- Four quadcopter arms meet at the frame's centre. This piece clamps their roots from above, against a plate below.
- Datum: frame centre, x toward the tail. Arms lie at 50.5° to the x axis, one per quadrant.
- On each arm, an M3 screw at 32.2 mm passes through into a 5 mm round post standing on this piece.
- A second M3 screw at 14.2 mm ends here. It's driven from below, and nobody can hold a nut above it. Thrust pulls it down with 27 N.
- Keep clear: flight-board screws with 5.5 mm nuts at (0.2, ±10), and a video unit whose rounded front corners come within 3.9 mm of the rear arms' axes, 22 mm out.
- Every gram counts. 1,000 a year, used outdoors.

Only eight points need material, so the plate is a cross: a lobe of 4.2 mm radius under each post, one of 3.9 mm at each inner screw, and narrow legs between. It is routed from phenolic sheet.

The blind inner screws call for captive threads, so the inner holes are 4.2 mm for M3 press nuts with a knurled shank. The nuts go in from above, where a 0.3 mm countersink leads them in. Thrust then pulls their hexagons down onto the plate and can't draw them out.

The nut's shank is 1.8 mm long, which settles the thickness at 2 mm. In 1.5 mm sheet it would stand out below and hold the plate off the arm.

Scallops of 4 mm radius at the sides clear the flight board's nuts. On the rear legs, the edge toward the video unit stays 3.5 mm from the arm's axis, 0.4 mm short of its corner.

CAD program (build123d, mm):

```python
"""Middle plate. The cross that lies on the arms' roots and carries the press nuts."""

import math
from build123d import *

MID_T = 2
BLEND_R = 1.5                           # where a lobe meets an edge
M3_HOLE = 3.2
LEAD_IN = 0.3
ARM_ANGLE = 50.5                        # from the body's long axis
NUT_R = 14.2
STANDOFF_R = 32.2
NUT_LOBE, STANDOFF_LOBE = 3.9, 4.2
WAIST_OUT, WAIST_IN = 2.9, 3.5          # half widths of a root, toward the body's side and toward its ends
STACK_RELIEF_Y, STACK_RELIEF_R = 10.4, 4   # room for the flight board's rear screws and their nuts
CROTCH_R = 3                            # between the legs of the middle plate, fore and aft
NUT_HOLE = 4.2
SIDES = (-1, 1)
CORNERS = [(-1, -1), (-1, 1), (1, 1), (1, -1)]


def on_arms(r):
    """The four places at r along the arms: front left, front right, rear right, rear left."""
    a = math.radians(ARM_ANGLE)
    return [(i * r * math.cos(a), j * r * math.sin(a)) for i, j in CORNERS]


def flipped(corners):
    return [(x, -y, r) for x, y, r in reversed(corners)]


def both_halves(half):
    """A half outline, closed by its mirror image."""
    return half + flipped([corner for corner in half if corner[1]])


def rounded(corners):
    """A face through corners (x, y, radius)."""
    with BuildSketch(mode=Mode.PRIVATE) as face:
        Polygon(*[(x, y) for x, y, _ in corners], align=None)
        for x, y, r in corners:
            if r:
                fillet(face.vertices().sort_by_distance((x, y, 0))[0], r)
    return face.sketch


def inside_corners(face):
    """The sharp inside corners of a face's outer edge."""
    edges, found = face.outer_wire().edges(), []
    for vertex in face.outer_wire().vertices():
        p = Vector(vertex)
        a, b = [e % 0 if (e @ 0 - p).length < 1e-5 else -(e % 1) for e in edges if min((e @ t - p).length for t in (0, 1)) < 1e-5]
        if (a + b).length > 0.02 and not face.is_inside(p + (a + b).normalized() * 0.05):
            found.append(vertex)
    return found


a = math.radians(ARM_ANGLE)
leg = [(r * math.cos(a) - v * math.sin(a), r * math.sin(a) + v * math.cos(a), 0)
       for r, v in ((NUT_R, WAIST_IN), (STANDOFF_R - 2, WAIST_OUT - 0.1), (STANDOFF_R - 2, -WAIST_IN))]
rear = [(0, WAIST_IN / math.cos(a) + 1, 0), *leg, (WAIST_IN / math.sin(a), 0, CROTCH_R)]
with BuildPart() as plate:
    with BuildSketch() as plan:
        add(rounded(both_halves([(-x, y, r) for x, y, r in rear[:0:-1]] + rear)))
        with Locations(*[(0, s * STACK_RELIEF_Y) for s in SIDES]):
            Circle(STACK_RELIEF_R, mode=Mode.SUBTRACT)
        with Locations(*on_arms(NUT_R)):
            Circle(NUT_LOBE)
        with Locations(*on_arms(STANDOFF_R)):
            Circle(STANDOFF_LOBE)
        fillet(inside_corners(plan.face()), BLEND_R)
    extrude(amount=MID_T)
    with Locations(*on_arms(STANDOFF_R)):
        Hole(M3_HOLE / 2)
    with Locations(*[(x, y, MID_T) for x, y in on_arms(NUT_R)]):
        CounterSinkHole(NUT_HOLE / 2, NUT_HOLE / 2 + LEAD_IN, counter_sink_angle=90)

result = plate.part
```
